Design the rotating hub of a pallet truck's drive wheel, which carries 7.9 kN and up to 195 N m. Positions are along the axle from the wheel's mid-plane, positive toward the motor. Two sealed ball bearings, 150 mm outside and 16 wide, lie from -28 to -12 and from 28 to 44; between them a standing sleeve of 128 mm fills the inside. The torque arrives through a round cap, 8 mm thick, whose inner face is at -39. A tyre rim with a 172 mm bore slides over the hub from the cap's side, as far as 47, and must come off for a new tyre while the bearings stay in place. Eight M6 screws on a 161 mm circle pass through rim and cap. The output is 500 trucks a year.

Between bearings of 150 mm and a rim of 172 there is room for a ring only 11 mm thick, so the hub is turned from S235 tube, which wastes little steel.

Both bearing seats are bored to 149.97 mm, for a press fit on the rotating outer rings. A land of 143 mm bore between them, 40 mm wide, sets their distance and stays 7.5 mm clear of the standing sleeve. The outside is 171.9 mm, so the rim is centred but slides off by hand.

The eight M6 threads enter the face at -39 and are 14 mm deep. On their 161 mm circle they have 2.5 mm of wall on each side. At peak torque they share 195 / 0.0805 = 2.4 kN, about 300 N each, which the clamped faces carry by friction. Taking them out frees the rim and leaves the bearings untouched. The hub is blackened, since paint would spoil its fits.

CAD program (CadQuery, mm):

```python
"""Wheel hub."""

import cadquery as cq

WHEEL_W = 94

BEARINGS = {"6003": (17, 22.8, 35, 10), "6005": (25, 32, 47, 12), "6204": (20, 28.6, 47, 14), "3205": (25, 34, 52, 20.6),
            "61824": (120, 130, 150, 16)}  # bore, inner ring, outside, width
SPINDLE_END = -28
HUB_D = 172
CAP_T = 8
WHEEL_BEARINGS = (SPINDLE_END, 28)
WHEEL_SEAT = 149.97
HUB_SCREWS = (8, 161)  # count, circle
CAP_SEAT = CAP_T - WHEEL_W / 2


def make_wheel_hub():
    w, a, b = WHEEL_W / 2, WHEEL_BEARINGS[0] + BEARINGS["61824"][3], WHEEL_BEARINGS[1]
    steps = [(151, CAP_SEAT), (HUB_D - 1, CAP_SEAT), (HUB_D - 0.1, CAP_SEAT + 0.5), (HUB_D - 0.1, w - 0.5), (HUB_D - 1, w), (152, w), (WHEEL_SEAT, w - 1), (WHEEL_SEAT, b),
             (143, b), (143, a), (WHEEL_SEAT, a), (WHEEL_SEAT, CAP_SEAT + 0.5)]
    hub = cq.Workplane("XZ").polyline([(d / 2, z) for d, z in steps]).close().revolve(360, (0, 0), (0, 1))

    count, circle = HUB_SCREWS
    screws = cq.Workplane("XY", origin=(0, 0, CAP_SEAT)).polarArray(circle / 2, 0, 360, count).circle(6 / 2).extrude(14)
    return hub.cut(screws)


result = make_wheel_hub()
```
